- Shows a fitter, by eye, where a robot's elbow has its zero position. A 6 mm pin then goes through a hole there to fix it exactly.
- The plate lies on a flat, painted lug. Datum: the pin hole.
- The lug reaches 22 mm to either side of the hole and 17 mm below it.
- Two M4 threads, 15 mm to the left and right, 1 mm below the hole.
- It must stay easy to see for years among welding dust, and must not guide or touch the pin.
- 4,000 a year.

Contrast is the whole function, so the plate stays bare: 2 mm stainless 304 against a painted lug, with no coating to wear off.

It is 42 × 32 mm, which leaves a 1 mm painted margin at the lug's sides and lower edge. A window of 16 × 20 mm, centred on the pin hole, frames it in bright metal. The window clears the 6 mm pin by at least 5 mm, so the reamed hole alone places the pin and the plate's own position does not matter. The two screw holes can therefore be an easy 4.5 mm. Laser cutting makes outline, window and holes in one go.

The part in build123d (millimetres):

```python
"""Home plate. The origin lies on the elbow's axis, x forward and y up; the pin hole is at (-20, -101). z = 0 is the outer face, and z = 2 lies on the lug."""

import math
from collections import namedtuple
from build123d import *

X, Y, Z = Vector(1, 0, 0), Vector(0, 1, 0), Vector(0, 0, 1)
ROLL_Z = 200
LIMITS = {"S": (-170, 170), "L": (-90, 155), "U": (-85, 155), "R": (-150, 150), "B": (-135, 90), "T": (-210, 210)}
STOCK = 2.5  # on cast faces that are machined
DRAFT = 1.5
SLIP = 0.04  # comes off a pilot
PITCH = {3: 0.5, 4: 0.7, 5: 0.8, 6: 1, 8: 1.25, 10: 1.5, 12: 1.5, 16: 2}
CLEAR = {3: 3.4, 4: 4.5, 5: 5.5, 6: 6.6, 8: 9, 10: 11, 16: 18}
HOME_PIN, HOME_NOTCH = 6, 4
Seat = namedtuple("Seat", "at way d depth cored above island", defaults=(0, 0, STOCK + 1, 0))  # a bore, or a round facing
Facing = namedtuple("Facing", "at way wide high corner above", defaults=(25, STOCK + 1))
Holes = namedtuple("Holes", "spots way d depth thread sink reamed above", defaults=(0, None, False, 0))


def plane_at(at, way):
    """A sketch plane that looks along way."""
    way = Vector(way).normalized()
    across = Y if abs(way.X) > 0.5 else X
    return Plane(at, x_dir=across - way * across.dot(way), z_dir=way)


def place(at, way):
    return Location(plane_at(at, way))


def polar(radius, angle):
    return radius * math.cos(math.radians(angle)), radius * math.sin(math.radians(angle))


def circle_of(at, way, pcd, count, start=0):
    return [plane_at(at, way).from_local_coords(polar(pcd / 2, start + 360 * k / count)) for k in range(count)]


def grid_of(at, way, wide, high):
    return [plane_at(at, way).from_local_coords((u * wide / 2, v * high / 2)) for u, v in ((1, 1), (-1, 1), (-1, -1), (1, -1))]


def tapped(spots, way, size, thread, above=0):
    """Blind tapped holes, drilled three pitches deeper."""
    return Holes(spots, way, size, thread + 3 * PITCH[size], thread, above=above)


def tapped_through(spots, way, size, wall, above=0):
    return Holes(spots, way, size, wall, wall, above=above)


def reamed(spots, way, d, depth, above=0):
    return Holes(spots, way, d, depth, reamed=True, above=above)


def notch(at, way, wide, high, depth):
    """A narrow slot with round ends; at lies on its floor."""
    return Facing(at, way, wide, high, min(wide, high) / 2, depth + 1)


def oblong(x0, y0, x1, y1, radius):
    return [(x1, y1, radius), (x0, y1, radius), (x0, y0, radius), (x1, y0, radius)]


def corner_ways(corners):
    """For each corner (x, y, radius) of a counterclockwise outline: its point, radius, the ways in and out, and the turn."""
    points = [Vector(c[0], c[1]) for c in corners]
    for k, point in enumerate(points):
        into, out = (point - points[k - 1]).normalized(), (points[(k + 1) % len(points)] - point).normalized()
        yield point, corners[k][2], into, out, math.atan2(into.cross(out).Z, into.dot(out))


def grown(corners, by):
    """The same outline, larger all round."""
    moved = []
    for point, radius, into, out, turn in corner_ways(corners):
        point += (into + out).cross(Z) * (by / (1 + into.dot(out)))
        moved.append((point.X, point.Y, radius and max(radius + math.copysign(1, turn) * by, 1.5)))
    return moved


def outline(corners, plane=Plane.XY):
    """A sketch of straight lines and corner radii."""
    edges, ends = [], []
    for point, radius, into, out, turn in corner_ways(corners):
        reach = radius * math.tan(abs(turn) / 2)
        ends.append((point - into * reach, point + out * reach))
        if radius:
            edges.append(Edge.make_tangent_arc(ends[-1][0], into, ends[-1][1]))
    edges += [Edge.make_line(a[1], b[0]) for a, b in zip(ends, ends[1:] + ends[:1]) if (a[1] - b[0]).length > 1e-6]
    face = Face(Wire.combine(edges)[0])
    return plane * (face if face.normal_at().Z > 0 else -face)


def slope(height, angle=DRAFT):
    return abs(height) * math.tan(math.radians(angle))


def on_rim(corners, inset, spots):
    """The points of a rim's middle line that lie next to the spots."""
    line = outline(grown(corners, -inset)).outer_wire()
    return [(round(p.X, 1), round(p.Y, 1)) for p in (line.closest_points(Vector(*spot))[0] for spot in spots)]


Frame = namedtuple("Frame", "od pilot pcd screw ring out out_pcd out_count")
SMALL = Frame(140, 110, 126, 6, 114, 96, 70, 6)
CASE_SCREWS, CASE_START = 12, 15
CASE_BACK = 36
CASE_SEAT = 55
SERVO_W = 130
SERVO_PILOT = 110
SERVO_PCD = 145
MOTOR_FACE_Y = 15
U_AT = Vector(0, MOTOR_FACE_Y, 0)


def drive_seats(name, at, way, frame):
    """What a housing gives a main drive: the motor's seat at at, which looks along way, and the reducer's behind it."""
    seat = at - way * CASE_SEAT
    cored = SERVO_PILOT - 2 * STOCK
    return {
        f"{name} motor pilot": Seat(at, way, SERVO_PILOT, CASE_BACK - 2, cored),
        f"{name} motor screws": tapped(circle_of(at, way, SERVO_PCD, 4, 45), way, 8, 15),
        f"{name} reducer face": Seat(seat, -way, frame.od + 10, 0, frame.pilot - 2 * STOCK),
        f"{name} reducer pilot": Seat(seat, -way, frame.pilot, CASE_SEAT - CASE_BACK + 2, cored, 0),
        f"{name} reducer screws": tapped(circle_of(seat, -way, frame.pcd, CASE_SCREWS, CASE_START), -way, frame.screw, 15),
    }


GLAND_SCREWS = 32


def gland_screws(at, way):
    return grid_of(at, way, GLAND_SCREWS, GLAND_SCREWS)


OVERTRAVEL = 2
BUFFER_H = 10
BUFFER_STUD = 10
BUFFER_Y = -64
HARNESS_Y = -192  # the plane of the harness beside the lower arm
ELBOW_DOG_FACES = (243, 265)  # the faces of the lower arm's stop dog at the elbow, in degrees from X toward Z
U_HOME = Vector(-20, 0, -101)
BELT_PITCH = 3
Stage = namedtuple("Stage", "driver driven belt")  # teeth
R_STAGE = Stage(34, 84, 139)


def pitch_radius(teeth):
    return teeth * BELT_PITCH / (2 * math.pi)


def belt_layout(stage):
    """Pitch radii, centre distance, and the slant of the straight runs."""
    r1, r2 = pitch_radius(stage.driver), pitch_radius(stage.driven)
    slant = 0
    for _ in range(20):
        centres = (stage.belt * BELT_PITCH - r1 * (math.pi + 2 * slant) - r2 * (math.pi - 2 * slant)) / (2 * math.cos(slant))
        slant = math.asin((r1 - r2) / centres)
    return r1, r2, centres, slant


FEEDER_PAD_X = -76
BARREL_R, BARREL_BACK, BARREL_FRONT, BARREL_BORE, BARREL_RIM_R = 75, 106, 258, 131, 79
ROLL_WALL = (145, 152)  # carries the roll reducer
NECK_COVER = [(130, 117, 14), (73, 86, 10), (96, 12, 14), (132, 14, 14), (164, 56, 20)]
NECK_COVER_Y = 50
NECK_COVER_SCREWS = on_rim(NECK_COVER, 6, [(130, 125), (70, 88), (110, 5), (165, 56)])
SIDE_BOX, SIDE_BOX_Y, SIDE_BOX_WALL = oblong(121, 126, 246, 264, 18), -222, 8
SIDE_BOX_SCREWS = on_rim(SIDE_BOX, SIDE_BOX_WALL / 2, [(121, 170), (121, 245), (183, 264), (246, 245), (246, 145), (183, 126)])
GLAND_WAY = Vector(-1, 0, -1).normalized()
CASING_GLAND = Vector(120, HARNESS_Y, 125)
GLAND_BOSS_L = 30
ROLL_PAD_X = 123
ROLL_MOTOR_Z = 174
ROLL_MOTOR_Y = -math.sqrt(belt_layout(R_STAGE)[2] ** 2 - (ROLL_Z - ROLL_MOTOR_Z) ** 2)
ROLL_PAD = Vector(ROLL_PAD_X, ROLL_MOTOR_Y, ROLL_MOTOR_Z)
ROLL_PAD_THREAD = 14
ROLL_PLATE_W, ROLL_PLATE_H, ROLL_PLATE_SCREWS = 60, 90, (40, 76)
PULLEY_WAY_D, PULLEY_WAY_CORE_D = 44, 38  # the motor's plate covers it wherever the belt's tension sets the motor
LEAD_OUTLET, LEAD_OUTLET_D = Vector(SIDE_BOX[1][0], -185, 215), 36  # wide enough for the motors' plugs
ROLL_BEARING, ROLL_SEAL = (120, 136, 8), (120, 140, 7.5)  # bore, outside, width
ROLL_SEAL_X = BARREL_FRONT - 8
ROLL_UNIT_D = 128
ROLL_UNIT_PILOT = 100
ROLL_UNIT_PCD = 114
TOP_LUG_X, TOP_LUG_Z, HOME_TAB_Y = 138, 294, -32
BARREL_PAD_WAY = Vector(0, *polar(1, 18))
BARREL_PAD = plane_at(Vector(BARREL_FRONT - 8, 0, ROLL_Z) + BARREL_PAD_WAY * (BARREL_R + 3), BARREL_PAD_WAY)
REAR_COVER_PCD = 146
CASING_TIE = Vector(176, -180, 247)
ROLL_GREASE = {"inlet": (-67.5, 6), "outlet": (112.5, 20)}  # the ways in the roll unit, between its screws: angle and depth
ROLL_PORTS = [polar(ROLL_UNIT_PCD / 2, angle) for angle, _ in ROLL_GREASE.values()]
ELBOW_BUFFER_R = 94
ELBOW_LUG_W = 26
ELBOW_STOPS = [(Rot(0, limit + way * OVERTRAVEL - face, 0), way) for limit, face, way in zip(LIMITS["U"], ELBOW_DOG_FACES[::-1], (-1, 1))]
ELBOW_BUFFER_SEATS = [turn * place((ELBOW_BUFFER_R, BUFFER_Y, way * (slope(ELBOW_LUG_W / 2) - BUFFER_H)), Z * way - Y * slope(1)) for turn, way in ELBOW_STOPS]


def on_roll(x):
    return Vector(x, 0, ROLL_Z)


CASING_CUTS = {
    "U motor face": Facing(U_AT - X * 8, Y, SERVO_W + 22, SERVO_W + 20, 10),
    **drive_seats("U", U_AT, Y, SMALL),
    "neck cover face": Facing((118, NECK_COVER_Y, 62), Y, 100, 106, 10),
    "neck cover screws": tapped([(x, NECK_COVER_Y, z) for x, z in NECK_COVER_SCREWS], Y, 4, 7),
    "home plate screws": tapped_through([(x, HOME_TAB_Y, -102) for x in (-35, -5)], Y, 4, 8),
    "home pin hole": reamed([U_HOME + Y * HOME_TAB_Y], Y, HOME_PIN, 10),
    **{f"buffer {k}": tapped([seat.position], Plane(seat).z_dir, 8, BUFFER_STUD + 2) for k, seat in enumerate(ELBOW_BUFFER_SEATS, 1)},
    "box face": Facing((183, SIDE_BOX_Y, 195), -Y, 160, 170),
    "box screws": tapped([(x, SIDE_BOX_Y, z) for x, z in SIDE_BOX_SCREWS], -Y, 4, 9),
    "barrel front": Seat(on_roll(BARREL_FRONT), X, 2 * BARREL_R + 8, 0, BARREL_BORE),
    "R home notch": notch(on_roll(BARREL_FRONT - 5) + Z * (BARREL_R + 2), X, HOME_NOTCH, 10, 5),
    "seal seat": Seat(on_roll(BARREL_FRONT), X, ROLL_SEAL[1], BARREL_FRONT - ROLL_SEAL_X, BARREL_BORE, 0),
    "bearing seat": Seat(on_roll(ROLL_SEAL_X), X, ROLL_BEARING[1] + SLIP, ROLL_BEARING[2], BARREL_BORE, 0),
    "roll unit face": Seat(on_roll(ROLL_WALL[1]), X, ROLL_UNIT_D + 1.5, 0, ROLL_UNIT_PILOT - 2 * STOCK),
    "roll unit pilot": Seat(on_roll(ROLL_WALL[1]), X, ROLL_UNIT_PILOT, ROLL_WALL[1] - ROLL_WALL[0] + STOCK, ROLL_UNIT_PILOT - 2 * STOCK, 0),
    "barrel back": Seat(on_roll(BARREL_BACK), -X, 2 * BARREL_RIM_R + 3, 0, BARREL_BORE),
    "roll screw face": Seat(on_roll(ROLL_WALL[0]), -X, ROLL_UNIT_PCD + 12, 0, ROLL_UNIT_PILOT - 2 * STOCK),
    "roll unit screws": Holes(circle_of(on_roll(ROLL_WALL[0]), -X, ROLL_UNIT_PCD, 8), -X, CLEAR[5], ROLL_WALL[1] - ROLL_WALL[0] + STOCK),
    "rear cover screws": tapped(circle_of(on_roll(BARREL_BACK), -X, REAR_COVER_PCD, 6, 30), -X, 4, 8),
    "R grease ways": tapped_through([on_roll(ROLL_WALL[0]) + Vector(0, y, z) for y, z in ROLL_PORTS], -X, 8, ROLL_WALL[1] - ROLL_WALL[0]),
    "roll motor pad": Facing(ROLL_PAD, -X, ROLL_PLATE_W + 8, ROLL_PLATE_H + 14, 5, 7),
    "roll pulley way": Seat(ROLL_PAD, -X, PULLEY_WAY_D, 10, PULLEY_WAY_CORE_D, 7),
    "roll plate screws": tapped_through(grid_of(ROLL_PAD, -X, *ROLL_PLATE_SCREWS), -X, 5, ROLL_PAD_THREAD),
    "lead outlet": Holes([LEAD_OUTLET], -X, LEAD_OUTLET_D, SIDE_BOX_WALL + 1, above=2),
    "U grease inlet": Holes([(FEEDER_PAD_X, -12, 0)], -X, 6, 25, 8),
    "feeder pad": Facing((FEEDER_PAD_X, -10, 0), -X, 70, 190),
    "feeder holes": tapped([(FEEDER_PAD_X, -12, z) for z in (-32, 32)], -X, 8, 14),
    "top lug holes": tapped([(TOP_LUG_X, y, TOP_LUG_Z) for y in (-15, 15)], Z, 6, 12, 1),
    "barrel pad holes": tapped([BARREL_PAD.from_local_coords((0, v)) for v in (-16, 0, 16)], BARREL_PAD_WAY, 3, 4),
    "tie mount": tapped([CASING_TIE], -Y, 5, 10),
    "harness way": Holes([CASING_GLAND], GLAND_WAY, LEAD_OUTLET_D, GLAND_BOSS_L),
    "gland screws": tapped(gland_screws(CASING_GLAND, GLAND_WAY), GLAND_WAY, 4, 9),
}
COVER_T = 2
corners = oblong(-41, -117, 1, -85, 2)
thickness = COVER_T
holes = [(CLEAR[4], [(x, z) for x, _, z in CASING_CUTS["home plate screws"].spots])]
windows = [oblong(-28, -111, -12, -91, 3)]

with BuildPart() as plate:
    with BuildSketch():
        add(outline(corners))
        for d, spots in holes:
            with Locations(*[tuple(spot)[:2] for spot in spots]):
                Circle(d / 2, mode=Mode.SUBTRACT)
        for window in windows:
            add(outline(window), mode=Mode.SUBTRACT)
    extrude(amount=thickness)

result = plate.part
```
